- Job: pass spring and stop forces into the sliding wheel arm of a small floor robot.
- Datum: the axis of an upright fixed post, 8.2 mm in diameter where this part slides along it for 20 mm. It must not rub.
- The arm is an upright steel plate, 5 mm thick, in line with the post. Its edge is 11 mm from the axis and has a slot 5.2 mm high and 8 mm deep.
- From above, a compression spring of 15.5 mm outside diameter presses with 43 N. Inside it lies a rubber stop ring, 12 mm outside and 8 mm inside. A like ring ends the travel below.
- Worst load: 190 N upward against the upper ring, when someone leans on the robot.
- Damp floor air. 3,000 a year.

A flat tongue does this job. I laser-cut it from 5 mm S235, which fills the 5.2 mm slot and welds well to a steel arm. It is zinc-plated with the arm after welding, so the joint is covered too.

The tongue is 18 mm wide, so the 15.5 mm spring sits wholly on it. It reaches 19 mm back from the post's axis, to the bottom of the slot, and stands out 6.5 mm on each side of the arm, which gives the weld two corners to run in.

The hole is 9.5 mm. That leaves 0.65 mm all round the post, so the arm's rail does the guiding, yet the 12 mm stop rings still bear on its rim.

The highest bending is at the arm's edge, where ring and spring add up: (190 + 43) N × 11 mm on a section of 18 × 5 mm gives 34 MPa, against a yield of 235. The free end is rounded to 8 mm.

The part in build123d (millimetres):

```python
"""Spring lug. It runs free round the spring's post, between two buffers."""

from build123d import *

ARM_T = 5
STRUT_Y = 35
BUFFER_BORE = 8
LUG_W = 18
LUG_Y = 16
CUT = Mode.SUBTRACT


def outline(points):
    """A sketch through corners (u, v) or (u, v, fillet radius)."""
    flat = [p[:2] for p in points]
    area = sum(a[0] * b[1] - b[0] * a[1] for a, b in zip(flat, flat[1:] + flat[:1]))
    with BuildSketch() as sketch:
        Polygon(*(flat if area > 0 else flat[::-1]), align=None)
        for u, v, radius in (p for p in points if len(p) > 2):
            fillet(sketch.vertices().sort_by_distance((u, v, 0))[0], radius)
    return sketch.sketch


def holes(*groups):
    """Round holes in the current sketch: (diameter, places) for each size."""
    for d, places in groups:
        with Locations(*places):
            Circle(d / 2, mode=CUT)


with BuildPart() as lug:
    with BuildSketch():
        add(outline([(s * LUG_W / 2, y, r) for s, y, r in ((-1, LUG_Y - STRUT_Y, 2), (1, LUG_Y - STRUT_Y, 2), (1, LUG_W / 2, 8), (-1, LUG_W / 2, 8))]))
        holes((BUFFER_BORE + 1.5, [(0, 0)]))
    extrude(amount=ARM_T)

result = lug.part
```
